Two of these carry a small trailer wheel on its fixed axle, one in each end of the hub. Depths are from the hub's end face.
- Hub: steel tube, 40 mm outside, 35 mm bore. Inside is a groove 37 mm across and 5 mm wide, which starts at 26.7 mm.
- Axle: plated steel sleeve, 20 mm across, greased.
- Fork arm: a flat steel face 3.25 mm outside the hub's end. The part runs against it and should leave about 0.75 mm of play.
- Load: 1,103 N across the axle at worst, standing still; 441 N when rolling at walking pace.
- It must go in with one push and never work its way out, even if its fit loosens.
- Wet, muddy, with little grease. 100,000 a year.

PA6 runs on greased steel at walking pace without rolling bearings. Over the bush's 20.5 mm length the load averages 1,103 / (20 x 20.5) = 2.7 MPa.

The outside is 35.1 mm for a press fit over the first 6 mm, then tapers as a lead-in. A 2.5 mm flange stops it on the hub's end and leaves the 0.75 mm to the arm. The bore is 20.6 mm at the flange and widens inward with its draft; the extra 0.6 mm is there because nylon closes up when pressed in and when wet.

Three hooks reach down the hub and catch 0.6 mm in the groove, so a loose bush still stays in. Their ledges are moulded through notches in the flange, which keeps the tool to two plates. Pockets between twelve thin ribs avoid a thick wall that would sink.

The model, in CadQuery:

```python
"""Wheel bush. Cored from the inner side. It is pressed in to its flange, which runs against the fork arm; its hooks snap into the hub's groove."""

from math import radians, tan
import cadquery as cq

HUB_D = 40
HUB_BORE = 35
SLEEVE_D = 20
BUSH_D, BUSH_BORE = HUB_BORE + 0.1, SLEEVE_D + 0.6  # the bore closes as the bush is pressed in and takes up water
BUSH_L = 18
BUSH_SEAT = 6
BUSH_FLANGE = 2.5
BUSH_WALL = 2
BUSH_RIBS = 12
HOOKS, HOOK_L, HOOK_W, HOOK_T, HOOK_TAPER = 3, 9, 8, 1.6, 3  # they keep a bush in the hub
HOOK_NOSE = 3
HOOK_CATCH = 0.6
HOOK_R, HOOK_Z = HUB_BORE / 2 - 0.3, -BUSH_L - HOOK_L  # a hook's outer face, and its ledge
DRAFT, CORE_DRAFT = 1, 0.6


def bush_strips(*outline):
    """An outline (radius, height) at each hook, as wide as the hook's taper allows."""
    height = BUSH_FLANGE - HOOK_Z + HOOK_NOSE
    bottom, top = HOOK_W / 2 - height * tan(radians(HOOK_TAPER)), HOOK_W / 2
    width = (
        cq.Workplane("YZ", origin=(0, 0, HOOK_Z - HOOK_NOSE))
        .polyline([(-bottom, 0), (bottom, 0), (top, height), (-top, height)])
        .close()
        .extrude(HUB_D)
    )
    strip = (
        cq.Workplane("XZ")
        .polyline(outline)
        .close()
        .revolve(360, (0, 0, 0), (0, 1, 0))
        .intersect(width)
    )
    strips = cq.Workplane("XY")
    for n in range(HOOKS):
        strips = strips.add(strip.rotate((0, 0, 0), (0, 0, 1), 360 * n / HOOKS))
    return strips


def bush_channels():
    """The hooks' ledges are moulded through them."""
    root = HOOK_R - (BUSH_FLANGE - HOOK_Z) * tan(radians(CORE_DRAFT))
    return bush_strips((root, BUSH_FLANGE), (HOOK_R, HOOK_Z), (HUB_D / 2 + 1, HOOK_Z), (HUB_D / 2 + 3, BUSH_FLANGE))


length, back, tip = BUSH_L + BUSH_FLANGE, HOOK_R - HOOK_T, HOOK_Z - HOOK_NOSE

part = (
    cq.Workplane("XZ")
    .polyline([
        (BUSH_BORE / 2 + length * tan(radians(CORE_DRAFT)), -BUSH_L),
        (BUSH_D / 2 - (BUSH_L - BUSH_SEAT) * tan(radians(DRAFT)), -BUSH_L),
        (BUSH_D / 2, -BUSH_SEAT),
        (BUSH_D / 2, 0),
        (HUB_D / 2, 0),
        (HUB_D / 2, BUSH_FLANGE),
        (BUSH_BORE / 2, BUSH_FLANGE),
    ])
    .close()
    .revolve(360, (0, 0, 0), (0, 1, 0))
    .faces("<Z")
    .edges(cq.selectors.RadiusNthSelector(-1))
    .chamfer(0.5)
)

core = (
    cq.Sketch()
    .circle(BUSH_D / 2 - BUSH_WALL)
    .circle(BUSH_BORE / 2 + BUSH_WALL, mode="s")
    .parray(BUSH_D / 4, 0, 360, BUSH_RIBS)
    .rect(BUSH_D / 2, 0.75 * BUSH_WALL, mode="s")
    .reset()
)
part = part.cut(
    cq.Workplane("XY", origin=(0, 0, -BUSH_L)).placeSketch(core).extrude(BUSH_L, taper=CORE_DRAFT)
)

hooks = bush_strips((back, 1 - BUSH_L), (back + 0.3, tip), (HOOK_R - 0.3, tip), (HUB_BORE / 2 + HOOK_CATCH, HOOK_Z), (HOOK_R, HOOK_Z),
                    (HOOK_R, 1 - BUSH_L))

result = part.union(hooks).cut(bush_channels())
```
